A bundle of 65 fine wires, about 10 mm thick, rises along the turning axis of a robot's base. Its upper end turns with the robot, 170 degrees each way, so the wires twist. Your part anchors the lower end.

Above it is a horizontal aluminium plate, 6 mm thick, with a flat underside. The plate's edge lies 17 mm from the axis, and it has an M3 thread 23 mm from the axis. Measured down from that underside, the bundle must be tied 65 to 80 mm below, or the twisted length gets too short. Its middle should lie within 6 mm of the axis there. The base's floor is about 120 mm down.

Allow 10 N of sideways pull from the wires, reversing with every swing. Nothing may chafe their insulation. It's dry and closed in. Yearly need: 1,500.

The anchor has to reach far down from one thread and a little toward the axis. An angle does that with a single bend: a foot under the M3 screw and a leg that hangs 78 mm.

The leg's inner face stands 9 mm from the axis. With the 10 mm bundle tied against it, the wires' middle lies 4 mm off the axis, 72 mm below the plate.

Thickness follows from the pull. In S235, 10 mm wide and 3 mm thick, 10 N at 72 mm gives 48 MPa and about 0.3 mm of sway. At 1.5 mm thick it would be 190 MPa and over 2 mm, too much for a load that reverses at every swing.

It is laser cut, bent round an inner radius of 3 mm, tumbled smooth and zinc plated. The ends have 3 mm corners, but the edges along the leg's inner face are only as round as the tumbling makes them. So a turn of silicone tape goes round the wires under the tie and keeps them off the steel.

The model, in FreeCAD:

```python
"""Long tie bracket."""

import math

import FreeCAD as App
import Part
from FreeCAD import Vector

CLEARANCE = {2.5: 2.9, 3: 3.4, 4: 4.5, 5: 5.5, 6: 6.6, 8: 9, 10: 11}
LONG_TIE = (11, 78, 10, 3)  # a bracket for the harness: reach (from hole to leg), height, width, thick
TIE_CORNER = 3


def tie_bracket(reach, height, width, thick):
    """An angle whose leg the harness is tied to; its foot lies under a screw at the origin.

    It is drawn upside down: z = 0 is the plate's underside, z points down, and x points toward the turning axis.
    """
    toe, heel = -width / 2, reach + thick
    side = width / 2
    bend_x, bend_z = reach - thick, 2 * thick  # centre of both bend radii

    def bend(radius, angle):
        a = math.radians(angle)
        return Vector(bend_x + radius * math.cos(a), side, bend_z + radius * math.sin(a))

    outer = Part.Arc(bend(2 * thick, -90), bend(2 * thick, -45), bend(2 * thick, 0)).toShape()
    leg = Part.makePolygon([
        Vector(heel, side, bend_z),
        Vector(heel, side, height),
        Vector(reach, side, height),
        Vector(reach, side, bend_z),
    ])
    inner = Part.Arc(bend(thick, 0), bend(thick, -45), bend(thick, -90)).toShape()
    foot = Part.makePolygon([
        Vector(bend_x, side, thick),
        Vector(toe, side, thick),
        Vector(toe, side, 0),
        Vector(bend_x, side, 0),
    ])
    profile = Part.Wire([outer] + leg.Edges + [inner] + foot.Edges)
    bracket = Part.Face(profile).extrude(Vector(0, -width, 0))

    def is_at(edge, x, z):
        c = edge.CenterOfMass
        return abs(c.x - x) < 1e-4 and abs(c.z - z) < 1e-4

    ends = [e for e in bracket.Edges
            if is_at(e, toe, thick / 2) or is_at(e, reach + thick / 2, height)]
    bracket = bracket.makeFillet(TIE_CORNER, ends)
    hole = Part.makeCylinder(CLEARANCE[3] / 2, thick + 2, Vector(0, 0, -1))
    return bracket.cut(hole)


result = tie_bracket(*LONG_TIE)
Part.show(result)
```
